- Body of a drone's lamp: it aims three LED boards and leads their heat away.
- Origin in the lamp's middle: x along the lamp, y rearward, z up.
- Each board is 26.6 x 14 mm. They face up, 30° above ahead and 30° below ahead, with their backs 12.5 mm from the x axis. Wires reach the middle of each back from inside.
- Together they give off 17 W of heat. The core should stay below 70 °C.
- A finned sink, 21 mm wide, is glued on at y = 7.2, from z = -18.5 to 6.5. It sits 2.5 mm outboard of the middle: from x = -8 to 13 on the left lamp, and from -13 to 8 on the right one.
- All wires enter from below through a sleeve of 6 mm.
- A thermistor bead, 2.4 mm across and 3 long, goes in from the rear, and the sink's base covers it.
- Guards at x = ±13.5 are held by M2 screws at (y, z) = (-10.3, 0) and (-2, -9.2).
- 200 a year.

Heat decides the material: 6061 aluminium conducts at about 167 W/m K, which no printed plastic approaches. The section is most of a hexagon, cut off flat at the rear for the sink, and is milled from bar along its length.

A bore of 13.5 mm makes room to join the wires. It is 1.2 mm forward of the axis, which leaves 1.65 mm behind it instead of 0.45. Above and below it the walls are 5.75 mm. If all the heat came from the front it would cross 20 mm of them: 17 × 0.020 / (167 × 27 × 11.5 × 10⁻⁶) = 6.6 K, somewhat more beside the wire holes.

Holes of 6 mm lead from the bore to each board and out at the bottom. The thermistor's hole, 2.5 mm, sits at z = 4 to one side of the middle, at x = 7. It reaches x = 8.25, so the right lamp's sink leaves 0.25 mm of it uncovered, to be filled with glue. The M2 threads are 7 mm deep from each end. The core is anodised black.

The model, in FreeCAD:

```python
"""Pod core. Leads the 17 W of three LED boards to 90 cm2 of fins in the front rotor's intake: 2.1 K/W, or 36 K at full light.
By its thermistor the computer dims the pod above 70 C, and above 50 C on the ground."""

import math
import FreeCAD as App
import Part
from FreeCAD import Vector

SIDES = (1, -1)
UP = Vector(0, 0, 1)
LEFT = Vector(1, 0, 0)
REAR = Vector(0, 1, 0)
POD_L, POD_APOTHEM, POD_BACK, POD_FACES = 27, 12.5, 7.2, (90, 30, -30)  # the faces' angles above straight ahead
POD_SCREWS = [(-10.3, 0), (-2, -9.2)]
POD_BORE, POD_BORE_Y, POD_WIRE_HOLE = 13.5, -1.2, 6
POD_SENSOR_AT = (7, 4)
POD_SENSOR_HOLE = 2.5

POD_CORNER = POD_APOTHEM / math.cos(math.radians(30))
POD_SECTION = [(POD_BACK, POD_APOTHEM), (-POD_CORNER / 2, POD_APOTHEM), (-POD_CORNER, 0), (-POD_CORNER / 2, -POD_APOTHEM), (POD_BACK, -POD_APOTHEM)]
POD_THREAD_DEPTH = 7

points = [Vector(-POD_L / 2, y, z) for y, z in POD_SECTION]
core = Part.Face(Part.makePolygon(points + points[:1])).extrude(LEFT * POD_L)
core = core.cut(Part.makeCylinder(POD_BORE / 2, POD_L, Vector(-POD_L / 2, POD_BORE_Y, 0), LEFT))
for angle in POD_FACES:
    a = math.radians(angle)
    core = core.cut(Part.makeCylinder(POD_WIRE_HOLE / 2, 2 * POD_APOTHEM, Vector(0, 0, 0), Vector(0, -math.cos(a), math.sin(a))))
core = core.cut(Part.makeCylinder(POD_WIRE_HOLE / 2, POD_APOTHEM, Vector(0, 0, -POD_APOTHEM), UP))
x, z = POD_SENSOR_AT
core = core.cut(Part.makeCylinder(POD_SENSOR_HOLE / 2, POD_BACK, Vector(x, 0, z), REAR))
for s in SIDES:
    for y, z in POD_SCREWS:
        core = core.cut(Part.makeCylinder(1, POD_THREAD_DEPTH, Vector(s * POD_L / 2, y, z), LEFT * -s))

result = core.removeSplitter()
Part.show(result)
```
